This part closes the right rear corner of a robot's cover, between the cover's side, the hood and a laser scanner. Datum: the deck's top on the centreline, level with the side sheet's rear edge; x to the right, y aft, z up. The side's outer face is at x 182 and the scanner's at x 79. The hood's top is at z 121; its M4 screw stands at (110, −12), where the hood's underside is at z 118.7 in a spot face 12 mm wide, and at z 118.1 round it, and needs a thread. The deck offers M5 nuts at (100, 69) and (150, 69), and a screw head 8.5 mm wide at (165, 5) must stay free. Foam 1 mm thick seals the joint to side and hood; a strip 2 mm thick and 8 mm wide on the scanner's side seals the joint to the scanner. Someone may lean on the hood with 100 N at the screw. Dust and drips; 60 a year.

The corner has a rounded outside, an overhanging ledge and a foot, and only 60 are needed a year. Sintered PA12 builds all of that without a tool; the part is then sanded and painted.

It is a shell open to the front and below, with 3 mm walls and 4 mm at the outer side and top. It stands 2 mm proud of side and hood, so small errors between them don't show. It starts 0.7 mm behind the side's edge, which squeezes the 1 mm foam, and a return flange widens the front rim to 8 or 9 mm for that foam. The scanner keeps a 1.5 mm gap, which squeezes its 2 mm foam.

A ledge 20 mm wide and 6.5 mm thick reaches forward under the hood and takes a melted-in M4 insert. With 100 N at 12.7 mm from its root it sees 9 MPa, which PA12 stands. A 3 mm foot behind the rear wall takes the two M5 screws, where a driver reaches them from above. The deck's screw head stays free in the hollow.

The part in CadQuery (millimetres):

```python
"""Right rear cap.

The origin lies on the deck's top, on the centreline, 268 mm ahead of the side sheet's rear edge.
x runs to the left, so the cap lies at negative x; y runs aft and z up.
"""

import cadquery as cq

CLEAR = {3: 3.4, 4: 4.5, 5: 5.5, 6: 6.6}  # ISO 273 medium
DECK_Z = 185
COVER_W = 364
COVER_SEAM_Y = 268
COVER_REAR = 330
SCANNER_GAP = 1.5
CAP_GAP = 0.7
HOOD_TOP = 306
HOOD_SEAT = 2.3
SCREW_SEAT_D = 12
HOOD_REAR_SCREW = (110, 256)
CAP_PROUD, CAP_CORNER, CAP_EDGE, CAP_FOOT, CAP_WALL = 2, 15, 6, 14, 3
CAP_BOLT_XS = (100, 150)
SCANNER_W = 158
ON_BASE = (True, True, False)

CAP_BOLTS = [(x, COVER_REAR + CAP_FOOT / 2) for x in CAP_BOLT_XS]
CAP_X = SCANNER_W / 2 + SCANNER_GAP

x, h, t = COVER_W / 2 + CAP_PROUD, HOOD_TOP + CAP_PROUD - DECK_Z, CAP_WALL
under_hood = HOOD_TOP - HOOD_SEAT - DECK_Z
front = COVER_SEAM_Y + CAP_GAP
screw_x, screw_y = HOOD_REAR_SCREW

cap = (
    cq.Workplane("XY", origin=(CAP_X, front, 0))
    .box(x - CAP_X, COVER_REAR - front, h, centered=False)
    .edges("|Z and >X and >Y")
    .fillet(CAP_CORNER)
    .faces(">Z")
    .edges("not (<X or <Y)")
    .fillet(CAP_EDGE)
)

# inside
inside = (
    cq.Workplane("XY", origin=(CAP_X + t, COVER_SEAM_Y, 0))
    .box(x - t - 1 - (CAP_X + t), COVER_REAR - t - COVER_SEAM_Y, h - t - 1, centered=False)
    .edges("|Z and >X and >Y")
    .fillet(CAP_CORNER - t)
)
lip = (
    cq.Workplane("XZ", origin=(0, front + t, 0))
    .polyline([(x - 9, 0), (x - t, 0), (x - t, h - t), (CAP_X + t, h - t), (CAP_X + t, h - 8), (x - 9, h - 8)])
    .close()
    .extrude(t)
)
tab = (
    cq.Workplane("XY", origin=(screw_x, screw_y + 4, under_hood - 8))
    .box(20, 24, 6.5, centered=ON_BASE)
    .edges("|Z")
    .fillet(3)
)
seat = (
    cq.Workplane("XY", origin=(screw_x, screw_y, under_hood - 1.5))
    .circle((SCREW_SEAT_D - 2) / 2)
    .extrude(1.5)
)
root = cq.Workplane("XY", origin=(screw_x, front + 6, under_hood - 8)).box(20, 12, 10, centered=ON_BASE)
screw_hole = cq.Workplane("XY", origin=(screw_x, screw_y, under_hood - 8)).circle(5 / 2).extrude(8)
foot = (
    cq.Workplane("XY", origin=(sum(CAP_BOLT_XS) / 2, COVER_REAR + CAP_FOOT / 2 - 1, 0))
    .box(CAP_BOLT_XS[1] - CAP_BOLT_XS[0] + 20, CAP_FOOT + 2, t, centered=ON_BASE)
    .edges("|Z")
    .fillet(1.5)
)
bolt_holes = cq.Workplane("XY").pushPoints(CAP_BOLTS).circle(CLEAR[5] / 2).extrude(t)

cap = (
    cap.cut(inside)
    .union(lip)
    .union(tab)
    .union(seat)
    .union(root)
    .cut(screw_hole)
    .union(foot)
    .cut(bolt_holes)
)

result = cap.mirror("YZ")
```
